- Protects three motor wires where they run along a quadcopter's arm, from propeller fragments, gravel and branches.
- The arm is a flat metal bar, 9 mm wide and 3.2 mm thick, with no holes to spare in this stretch.
- Measured outward from the arm's inner clamp screw, the frame plates end at 15 mm and the motor's wire sleeve begins at 42.3 mm. The guard goes between them.
- The wires are 1.5 mm in diameter and lie side by side on the arm's top face.
- The propeller sweeps at least 11 mm above that face.
- It must come off when the arm is changed, with the wires still soldered.
- Four an aircraft, 600 a year.

The wires stay soldered, so the guard cannot be a tube. It is an open channel laid over them, 23.3 mm long, held by two cable ties round guard and arm.

Three wires take 4.5 mm. The channel is 5.8 mm wide at its mouth, to drop on easily, and 4.6 mm at its roof, which keeps them side by side. It is 1.9 mm high, so the ties press on the guard and not on the insulation.

Outside, the section tapers from 8.4 mm, just inside the arm's width, to 6.4 mm at the top. The sloping flanks let a tie pull down and inward, and give a branch little to catch. The roof is 1.2 mm thick and the whole guard 3.1 mm high, far below the propeller.

PA12 is tough enough for stones, and powder printing makes this small shape in batches without a mould.

The model, in CadQuery:

```python
"""Wire guard. x runs outward along the arm from the guard's inner end, 18.5 mm from the inner clamp screw; z = 0 is the arm's top face."""

import cadquery as cq

WALL = 1.2
GUARD_L = 23.3
GUARD_BASE = 8.4
GUARD_TOP = 6.4
GUARD_H = 3.1
WIRE_D = 1.5

channel, land = 3 * WIRE_D + 0.5, 0.6
guard = (
    cq.Workplane("YZ")
    .polyline([(GUARD_BASE / 2, 0), (GUARD_BASE / 2, land), (GUARD_TOP / 2, GUARD_H), (-GUARD_TOP / 2, GUARD_H), (-GUARD_BASE / 2, land), (-GUARD_BASE / 2, 0)])
    .close()
    .extrude(GUARD_L)
)
wire_channel = (
    cq.Workplane("YZ")
    .polyline([(channel / 2 + 0.4, 0), (channel / 2 - 0.2, GUARD_H - WALL), (0.2 - channel / 2, GUARD_H - WALL), (-0.4 - channel / 2, 0)])
    .close()
    .extrude(GUARD_L)
)

result = guard.cut(wire_channel)
```
